This is the lid over a desktop robot's boards, and it also carries a voice box and the arm's leads. Two walls, 112 mm wide, support it. They offer M3 threads in two rows, 99 mm apart, with 102 mm between the two threads of each row. Taking the middle of the front row as datum, the voice box is centred 59.5 mm behind it and has screw pilots on a rectangle of 64 x 33 mm, for 2.2 mm tapping screws that come from below. Three leads rise at the left and are caught by a push-in clip, 46 mm from the middle and 23 mm behind the front row, which needs a 3 mm hole. Students lean on the lid with 50 N. The boards below give off heat. Plan for 2,000 a year.

Everything the lid touches is flat, so it can be a plain plate: 112 x 110 mm of 5052, laser-cut, deburred and anodised, with no fold.

Thickness follows from the leaning hand. At 1.5 mm, taken as a strip that rests on the two screw rows, it bends 50 × 99³ / (48 × 70,000 × 31.5) = 0.46 mm. That is little enough to need no rib or folded edge.

Four 3.3 mm holes take the wall screws and four of 2.7 mm the voice box's, which pass from below, so that their heads stay hidden. The clip snaps into a 3 mm hole at the left. Two slots, 21 x 3.3 mm, and a 20 mm hole near the front let warm air rise. There are also four 4 mm holes, which no neighbour uses; they can be left out. The corners are rounded to 2 mm, as hands pass here often.

The part in build123d (millimetres):

```python
"""Cover top. The origin lies 87 mm in front of the middle of the front screw row, level with the lid's underside; y points to the back."""

from build123d import *

THIN = 1.5
CLEAR = {2: 2.2, 2.5: 2.7, 3: 3.3, 4: 4.3}
TIE_HOLE = 3
COVER_W = 112
COVER_FRONT = 81
COVER_BACK = 191
COVER_SCREWS = [(x, y) for y in (87, 186) for x in (-51, 51)]
COVER_TIE = (-46, 110)
VOICE_Y = 146.5
VOICE_EARS = [(x, y) for y in (-16.5, 16.5) for x in (-32, 32)]


def both_sides(points):
    return [(s * x, y) for x, y in points for s in (-1, 1)]


VOICE_FIXING = [(x, VOICE_Y + y) for x, y in VOICE_EARS]

with BuildPart() as top:
    with BuildSketch():
        with Locations((0, (COVER_FRONT + COVER_BACK) / 2)):
            RectangleRounded(COVER_W, COVER_BACK - COVER_FRONT, 2)
        with Locations((0, 115)):
            Circle(10, mode=Mode.SUBTRACT)
        with Locations(*both_sides([(31.5, 99)])):
            SlotOverall(21, 3.3, mode=Mode.SUBTRACT)
    extrude(amount=THIN)
    with Locations(*COVER_SCREWS):
        Hole(CLEAR[3] / 2)
    with Locations(*VOICE_FIXING):
        Hole(CLEAR[2.5] / 2)
    with Locations(COVER_TIE):
        Hole(TIE_HOLE / 2)
    with Locations(*both_sides([(38, 181), (22, 113)])):
        Hole(2)

result = top.part
```
